This part carries a robotic mower's blade motor and slides with it through 45 mm. From the spindle axis, with heights above ground at the top setting: the motor, 57 mm across, has its face at 86 with four M4 threads on a 19 mm radius, and its 22 mm shaft seal starts at 77.5; a blade guard meets it at 82.5, with four screws at 45°, 34.5 mm out; two 8 mm rods stand 138 behind and 40 to each side, with ball bushings 15 x 24 mm centred at 112 and 152; the lifting nut, 13.4 mm across, ends at 161, 138 behind and 8 to the right, round an 8 mm screw and inside a 16.4 mm spring; a 14.5 mm stop passes 19 to the left. The chassis opening is 93 mm wide, and a rubber bellows closes the gap round the cup, its bead pressed by the guard against the cup's underside 40.5 mm out; the deck weighs 13 N, wet clippings strike from below, and we need 20,000 yearly.

The deck overhangs its rods by 138 mm. Bushings with centres 40 mm apart take 13 x 138 / 40 = 45 N, or 22 N on each rod. That suits one PA6-GF30 moulding that joins cup, arm and guide sleeves.

The cup has 3 mm walls and a 3.5 mm floor. It is open at the top, so the motor drops in, and it passes the chassis opening with over 2.5 mm to spare all round. The arm is a 3 mm plate with ribs above and below.

Pins from both ends meet halfway in each sleeve. Their draft would spoil a press fit, so the bushings are lined up on mandrels and glued.

A cap with a 20 mm pocket covers the spring and rests on the nut; nothing fastens it there, so a bump can lift the deck. A 16.5 mm hole lets the stop through.

The part in CadQuery (millimetres):

```python
"""Motor cup."""

import math
import cadquery as cq

WALL = 3
PIN_DRAFT = 0.6
BOSS_D = 8.5
PILOT_D = 3.3
FAR = 600
DECK_X = 185
SEAL_BORE = 22
SEAL_Z = 77.5
CUP_R = 43
CUP_Z = 82.5
CUP_FLOOR_T = 3.5
ARM_Z = 153
ARM_TOP = 164
SHIELD_SCREW_R = 34.5
MOTOR_SCREW_R = 19
GUIDE_X = 47
GUIDE_Y = 40
NUT_ROD_Y = 19
LEAD_Y = -8
SLEEVE_END = 100
LINEAR_D, LINEAR_L = 15, 24  # ball bushing LM8UU
LEAD_D = 8
NUT_TOP = 161


def peg(x, y, start, end, d, draft=PIN_DRAFT):
    """A round boss or hole, d across at its start; a positive draft narrows it toward the end."""
    length = abs(end - start)
    way = cq.Vector(0, 0, math.copysign(1, end - start))
    tip_r = d / 2 - length * math.tan(math.radians(draft))
    return cq.Workplane(obj=cq.Solid.makeCone(d / 2, tip_r, length, cq.Vector(x, y, start), way))


def boss(x, y, face, root, d=BOSS_D):
    """A screw boss, d across at its face and wider toward its root."""
    return peg(x, y, face, root, d, -PIN_DRAFT)


def cored(x, y, mouth, floor, d=PILOT_D):
    """A deep hole that a drafted pin forms; it is d across about 8 mm down."""
    return peg(x, y, mouth, floor, d + 0.15, 0.55)


def rib(a, b, root, tip, t=2.2):
    """A drafted rib from a to b in the plan."""
    middle = ((a[0] + b[0]) / 2, (a[1] + b[1]) / 2, root)
    along = (b[0] - a[0], b[1] - a[1], 0)
    return (
        cq.Workplane(cq.Plane(middle, along, (0, 0, 1)))
        .rect(math.dist(a, b), t)
        .extrude(tip - root, taper=PIN_DRAFT)
    )


def revolved(corners):
    """A section (r, z), turned about z."""
    return cq.Workplane("XZ").polyline(corners).close().revolve(360, (0, 0, 0), (0, 1, 0))


def bush_bore(x, y, low, high, seat, length, draft):
    """A bore with a seat for a bush at each end."""
    half = [
        (0, low),
        (seat / 2 + length * math.tan(math.radians(draft)), low),
        (seat / 2, low + length),
        (seat / 3 + 1.4, low + length),
    ]
    waist = (half[-1][0] - 0.2, (low + high) / 2)
    return revolved([*half, waist, *[(r, low + high - z) for r, z in reversed(half)]]).translate((x, y, 0))


def make_motor_cup():
    floor, plate, back = CUP_Z + CUP_FLOOR_T, ARM_Z + WALL, GUIDE_X - DECK_X

    cup = (
        revolved([(0, SEAL_Z), (13.8, SEAL_Z), (14, CUP_Z), (CUP_R, CUP_Z), (CUP_R + 0.9, plate), (0, plate)])
        .edges(cq.selectors.RadiusNthSelector(-2))
        .fillet(1)
    )

    # arm, with corner radii of 11 at the back and 20 where the sides turn toward the cup
    rear, bend, side = back - 13.5, back + 14, GUIDE_Y + 11.5
    turn = math.atan2(side - CUP_R, -bend)
    reach = 20 * math.tan(turn / 2)
    bend_x, bend_y = bend + reach * math.cos(turn), side - reach * math.sin(turn)
    arm = (
        cq.Workplane("XY", origin=(0, 0, plate))
        .moveTo(0, -CUP_R)
        .lineTo(0, CUP_R)
        .lineTo(bend_x, bend_y)
        .tangentArcPoint((bend - reach, side), relative=False)
        .lineTo(rear + 11, side)
        .tangentArcPoint((rear, side - 11), relative=False)
        .lineTo(rear, 11 - side)
        .tangentArcPoint((rear + 11, -side), relative=False)
        .lineTo(bend - reach, -side)
        .tangentArcPoint((bend_x, -bend_y), relative=False)
        .close()
        .extrude(ARM_Z - plate, taper=2)
    )
    cup = cup.union(arm)

    # guide sleeves and ribs, on both sides
    web = (
        cq.Workplane("XZ")
        .polyline([(back, 131), (back + 60, ARM_Z), (back + 60, plate), (back, plate)])
        .close()
        .extrude(FAR, both=True)
    )
    for solid in (
        boss(back, GUIDE_Y, SLEEVE_END, plate, 20),
        boss(back, GUIDE_Y, ARM_TOP, plate, 21),
        rib((back + 6, GUIDE_Y), (-20, 36.5), plate - 1, ARM_TOP, 2.6),
        rib((back + 6, GUIDE_Y - 4), (-41, 8), plate - 1, ARM_TOP, 2.6),
        rib((back + 6, GUIDE_Y), (back + 60, GUIDE_Y), plate, 130, 2.8).intersect(web),
    ):
        cup = cup.union(solid).union(solid.mirror("XZ"))

    cup = cup.union(boss(back, LEAD_Y, ARM_TOP, plate - 1, 25))  # cap over the float spring

    inside = (
        revolved([(0, floor), (CUP_R - WALL, floor), (CUP_R - WALL + 1.1, ARM_TOP + 1), (0, ARM_TOP + 1)])
        .edges(cq.selectors.RadiusNthSelector(0))
        .fillet(1)
    )
    cup = cup.cut(inside)

    # shield screw bosses
    post = boss(SHIELD_SCREW_R, 0, floor + 13, floor - 1).union(
        rib((SHIELD_SCREW_R, 0), (CUP_R - 1, 0), floor - 1, floor + 12)
    )
    pilot = cored(SHIELD_SCREW_R, 0, CUP_Z, floor + 10.5)
    for angle in (45, 135, 225, 315):
        cup = cup.union(post.rotate((0, 0, 0), (0, 0, 1), angle))
        cup = cup.cut(pilot.rotate((0, 0, 0), (0, 0, 1), angle))

    # the bushings are lined up on mandrels, and glued
    for s in (-1, 1):
        cup = cup.cut(bush_bore(back, s * GUIDE_Y, SLEEVE_END, ARM_TOP, LINEAR_D + 0.05, LINEAR_L, 0.55))

    nut_rod_hole = cq.Workplane("XY", origin=(back, NUT_ROD_Y, ARM_Z)).circle(16.5 / 2).extrude(WALL)
    seal_bore = cq.Workplane("XY", origin=(0, 0, SEAL_Z)).circle(SEAL_BORE / 2).extrude(floor - SEAL_Z)
    lead_bore = revolved([
        (0, ARM_Z),
        (10.3, ARM_Z),
        (10, NUT_TOP),
        (LEAD_D / 2 + 0.7, NUT_TOP),
        (LEAD_D / 2 + 0.7, ARM_TOP),
        (0, ARM_TOP),
    ]).translate((back, LEAD_Y, 0))
    motor_holes = (
        cq.Workplane("XY", origin=(0, 0, CUP_Z))
        .polarArray(MOTOR_SCREW_R, 0, 360, 4)
        .circle(4.5 / 2)
        .extrude(CUP_FLOOR_T)
    )
    return cup.cut(nut_rod_hole).cut(seal_bore).cut(lead_bore).cut(motor_holes)


result = make_motor_cup()
```
